Needed: the moving table of a level linear stage, 500 a year, carrying 180 kg and driven with up to 1,290 N. Heights count from the machine bed. It sits on four guide blocks, 34 mm wide, with tops at 55, on centres 74 along by 70 across; each has four M4 threads, 5 deep, on a 26 mm square. A 15 mm screw runs along the middle at 37. Its nut has a 31.98 mm body, 25 long behind the flange, and four M4 screws on a 42 mm circle, 30° from upright. Block heights vary, so the nut must find its own line. A fixed cover fills ±53 from 66 to 77; frame walls reach ±60 and 57, above a trough floor at 8. Tooling at 79 needs four M6 on 100 × 124 and two 6 mm dowels at ±62. At one end of travel a 32 × 24 mm buffer ring around the screw stops it with 3 kN.

The cover and the frame walls dictate the section: a deck from 55 to 64 passes 2 mm under the cover, and two raised edges outside it, 55 to 69 from the centre, take the tooling at ±62. That section is constant, so it is extruded in 6061-T6 and then milled.

Where the deck clears the wall it is 5.5 mm thick. Half the payload, 883 N, acts 10 mm outboard of the blocks, and over the 140 mm length that gives about 13 MPa.

The nut housing is part of the same section, 35 mm wide in the 36 mm between the blocks, so thrust crosses no extra joint. Its seat is 32.4 mm, 0.21 mm a side over the nut. Beyond the seat the bore is 24 mm, so the far end meets the buffer ring on its whole face. A 3 mm shoulder lines up the blocks of one rail. Counterbores 5.2 deep sink the block screws and let an M4 × 8 go 4.2 into its thread.

The part in FreeCAD (millimetres):

```python
"""Carriage."""

import math

import FreeCAD as App
import Part
from FreeCAD import Vector

PITCH = {3: 0.5, 4: 0.7, 5: 0.8, 6: 1.0}
CLEARANCE = {3: 3.4, 4: 4.5, 5: 5.5}
COUNTERBORE = {3: 6, 4: 8, 5: 10}
LEAD_IN, EDGE_BREAK = 0.5, 0.3
REAM_STOCK, REAM_ROOM = 0.2, 0.6
AXIS_Z = 37
BASE_W = 120
BASE_H = 57
SIDE_Y = BASE_W / 2
SHOULDER_R = 6
SEAT_Z = 31
RAIL_Y = 35
BLOCK_W = 34
BLOCK_H = 24
BLOCK_HOLES = 26
BLOCK_SPACING = 74
CARRIAGE_L, CARRIAGE_W, TABLE_Z = 140, 138, 79
PAD_Z, DECK_Z, DECK_Y, SKIRT_Z = SEAT_Z + BLOCK_H, 64, 55, 54
PAD_Y, WALL_GAP = RAIL_Y + BLOCK_W / 2, 1.5
KEEL_W, KEEL_Z, KEEL_BORE = 35, 13, 24  # the nut housing is extruded with the table
DECK_CBORE = 5.2  # an M4 x 8 goes 4.2 into the block's thread
BLOCK_DATUM_Y, BLOCK_DATUM_H = RAIL_Y - BLOCK_W / 2, 3  # the far rail's blocks lie against this shoulder
TOOL_PITCH, TOOL_SPAN, TOOL_THREAD = 100, 124, 12  # four M6
TOOL_DOWEL, TOOL_DOWEL_DEPTH = 6, 10  # H7, for ISO 2338 pins
NUT_D = 32
NUT_PCD = 42
NUT_HOLE_ANGLE = 30
NUT_SEAT, NUT_THREAD = 27, 12
NUT_SEAT_D = NUT_D + 0.4  # the nut finds the screw's line before it is bolted, whatever the blocks' height
DOWN = Vector(0, 0, -1)
INWARD = Vector(-1, 0, 0)  # into the carriage from its motor end
SIDES = (-1, 1)


def grid(length, width):
    return [(a * length / 2, b * width / 2) for b in SIDES for a in SIDES]


def bolt_circle(diameter, height=0, angle=45):
    """Four holes on a circle, each so many degrees from upright."""
    turn = math.radians(angle)
    return [(u, height + v) for u, v in grid(diameter * math.sin(turn), diameter * math.cos(turn))]


BLOCKS = grid(BLOCK_SPACING, 2 * RAIL_Y)
DECK_HOLES = [(x + u, y + v) for x, y in BLOCKS for u, v in grid(BLOCK_HOLES, BLOCK_HOLES)]
TOOL_HOLES = grid(TOOL_PITCH, TOOL_SPAN)
TOOL_DOWELS = [(0, side * TOOL_SPAN / 2) for side in SIDES]
NUT_HOLES = bolt_circle(NUT_PCD, AXIS_Z, NUT_HOLE_ANGLE)


def bar(*corners):
    """A bar as long as the carriage, from the corners (y, z) or (y, z, radius) of its section."""
    points = [Vector(-CARRIAGE_L / 2, c[0], c[1]) for c in corners]
    starts, ends, arcs = [], [], []
    for i, corner in enumerate(corners):
        point = points[i]
        if len(corner) < 3:
            starts.append(point)
            ends.append(point)
            continue
        radius = corner[2]
        back = (points[i - 1] - point).normalize()
        ahead = (points[(i + 1) % len(points)] - point).normalize()
        half = back.getAngle(ahead) / 2
        reach = radius / math.tan(half)
        middle = point + (back + ahead).normalize() * (radius / math.sin(half) - radius)
        starts.append(point + back * reach)
        ends.append(point + ahead * reach)
        arcs.append((i, Part.Arc(starts[i], middle, ends[i]).toShape()))
    arcs = dict(arcs)
    edges = []
    for i in range(len(corners)):
        edges.append(Part.LineSegment(ends[i - 1], starts[i]).toShape())
        if i in arcs:
            edges.append(arcs[i])
    return Part.Face(Part.Wire(edges)).extrude(Vector(CARRIAGE_L, 0, 0))


def symmetric(*half):
    """A bar from the corners (y, z) or (y, z, radius) of its section's right half, from the bottom up."""
    return bar(*half, *((-c[0], *c[1:]) for c in reversed(half)))


def from_above(points, z):
    return [Vector(x, y, z) for x, y in points]


def bore(part, places, way, diameter, depth, lead_in=0.0):
    """A hole from each of the places, with a chamfer at its mouth."""
    part = part.cut([Part.makeCylinder(diameter / 2, depth, place, way) for place in places])
    if lead_in:
        part = part.cut([Part.makeCone(diameter / 2 + lead_in, diameter / 2, lead_in, place, way)
                         for place in places])
    return part


def tap_drill_depth(size, thread):
    return thread + 3 * PITCH[size]


def blind_thread(part, places, way, size, thread):
    part = bore(part, places, way, size, thread)
    return bore(part, places, way, size - PITCH[size], tap_drill_depth(size, thread))


def reamed(part, places, way, diameter, depth):
    part = bore(part, places, way, diameter, depth, EDGE_BREAK)
    return bore(part, places, way, round(diameter) - REAM_STOCK, depth + REAM_ROOM)


def carriage_profile(stock=0.0):
    """Deck, raised edges and nut housing; as extruded it has stock on the block pads and the tool face."""
    edge, keel = CARRIAGE_W / 2, KEEL_W / 2
    outline = symmetric(
        (keel, KEEL_Z, 4), (keel, PAD_Z - stock), (DECK_Y, PAD_Z - stock), (DECK_Y, SKIRT_Z), (edge, SKIRT_Z, 1),
        (edge, TABLE_Z - LEAD_IN), (edge - LEAD_IN - stock, TABLE_Z + stock),
        (DECK_Y + LEAD_IN + stock, TABLE_Z + stock), (DECK_Y, TABLE_Z - LEAD_IN), (DECK_Y, DECK_Z, 1))
    wall_room = bar(
        (PAD_Y, 0), (SIDE_Y + WALL_GAP, 0),
        (SIDE_Y + WALL_GAP, BASE_H + WALL_GAP, SHOULDER_R + WALL_GAP), (PAD_Y, BASE_H + WALL_GAP, 1.8))
    datum = bar(
        (keel, PAD_Z - BLOCK_DATUM_H - LEAD_IN), (BLOCK_DATUM_Y + stock, PAD_Z - BLOCK_DATUM_H + stock),
        (BLOCK_DATUM_Y + stock, PAD_Z), (keel, PAD_Z))
    profile = outline.cut([wall_room, wall_room.mirror(Vector(0, 0, 0), Vector(0, 1, 0))])
    profile = profile.fuse(datum).removeSplitter()
    return bore(profile, [Vector(CARRIAGE_L / 2, 0, AXIS_Z)], INWARD, KEEL_BORE, CARRIAGE_L)


carriage = carriage_profile()

places = from_above(DECK_HOLES, DECK_Z)
carriage = bore(carriage, places, DOWN, CLEARANCE[4], DECK_Z - PAD_Z)
carriage = bore(carriage, places, DOWN, COUNTERBORE[4], DECK_CBORE)
carriage = blind_thread(carriage, from_above(TOOL_HOLES, TABLE_Z), DOWN, 6, TOOL_THREAD)
carriage = reamed(carriage, from_above(TOOL_DOWELS, TABLE_Z), DOWN, TOOL_DOWEL, TOOL_DOWEL_DEPTH)

nut_place = Vector(CARRIAGE_L / 2, 0, AXIS_Z)
carriage = bore(carriage, [nut_place], INWARD, NUT_SEAT_D, NUT_SEAT, EDGE_BREAK)  # for the body of the 1616 nut
places = [Vector(CARRIAGE_L / 2, y, z) for y, z in NUT_HOLES]
carriage = blind_thread(carriage, places, INWARD, 4, NUT_THREAD)

result = carriage
Part.show(result)
```
